A hand-worked water cylinder tilts in a plastic bracket on a toy, and this pin is its axis. The bracket's two cheeks have 3.1 mm holes, with outer faces 12 mm apart and inner faces 7.4 mm apart at the pin. Between them sits the cylinder's eye, 7 mm wide with a 3.3 mm bore. A child pushes with up to 22 N across the pin, and it must never come out in the child's hands. The factory fits it, 100,000 times a year.

The pin needs a head at both ends, yet it has to go in from one side. It is moulded straight in ABS with one head, 5.4 mm across and 1.6 mm thick. Its plain shank is moulded 14 mm long, so that 2 mm stand out of the far cheek. Once it is through the bracket, a hot punch forms these into the second head, 4.6 mm across and 1 mm thick. That head takes about 14 mm³, and 2 mm of shank hold 7.07 × 2 = 14 mm³. The program draws the pin after staking, so the mould must not be cut to it at that end. Nothing can then be pulled or unscrewed.

The 3 mm shank runs freely in the eye. Each cheek takes 11 N about 4.9 mm from the middle, and the eye spreads the load over 7 mm: 11 × (4.9 − 1.75) = 35 N mm, or about 13 MPa in bending. ABS bears that.

The pin lies in the mould's parting, so its length needs no draft.

The part in build123d (millimetres):

```python
"""Bracket pin, drawn as it sits in the bracket, with its far end heat-staked to a head"""

import math
from build123d import *

PIN_D = 3
BRACKET_HALF = 6


def corners(points):
    """Each corner with the directions that lead into it and out of it, and its radius."""
    spots = [Vector(*p[:2]) for p in points]
    for k, (spot, p) in enumerate(zip(spots, points)):
        yield spot, (spot - spots[k - 1]).normalized(), (spots[(k + 1) % len(spots)] - spot).normalized(), p[2] if len(p) > 2 else 0


def sides(points, z):
    """The lines and arcs of an outline at height z."""
    turns, up = [], Vector(0, 0, z)
    for spot, a, b, r in corners(points):
        half = math.radians(a.get_angle(b)) / 2
        reach = r * math.tan(half)
        turns.append((spot - a * reach + up, r and spot + (b - a).normalized() * (r / math.cos(half) - r) + up, spot + b * reach + up))
    edges = []
    for (start, middle, end), following in zip(turns, turns[1:] + turns[:1]):
        edges += [Edge.make_three_point_arc(start, middle, end)] if isinstance(middle, Vector) else []
        edges.append(Edge.make_line(end, following[0]))
    return edges


def turned(profile):
    """A profile of (radius, z) corners revolved about z."""
    return Solid.revolve(Plane.XZ * Face(Wire(sides(profile, 0))), 360, Axis.Z)


def t_pin(length):
    return turned([(0, 1.6), (2.7, 1.6, 0.6), (2.7, 0), (PIN_D / 2, 0), (PIN_D / 2, -length), (0, -length)])


end = -2 * BRACKET_HALF
with BuildPart() as pin:
    add([t_pin(-end), turned([(0, end), (2.3, end), (2.1, end - 1, 0.7), (0, end - 1)])])

result = pin.part
```
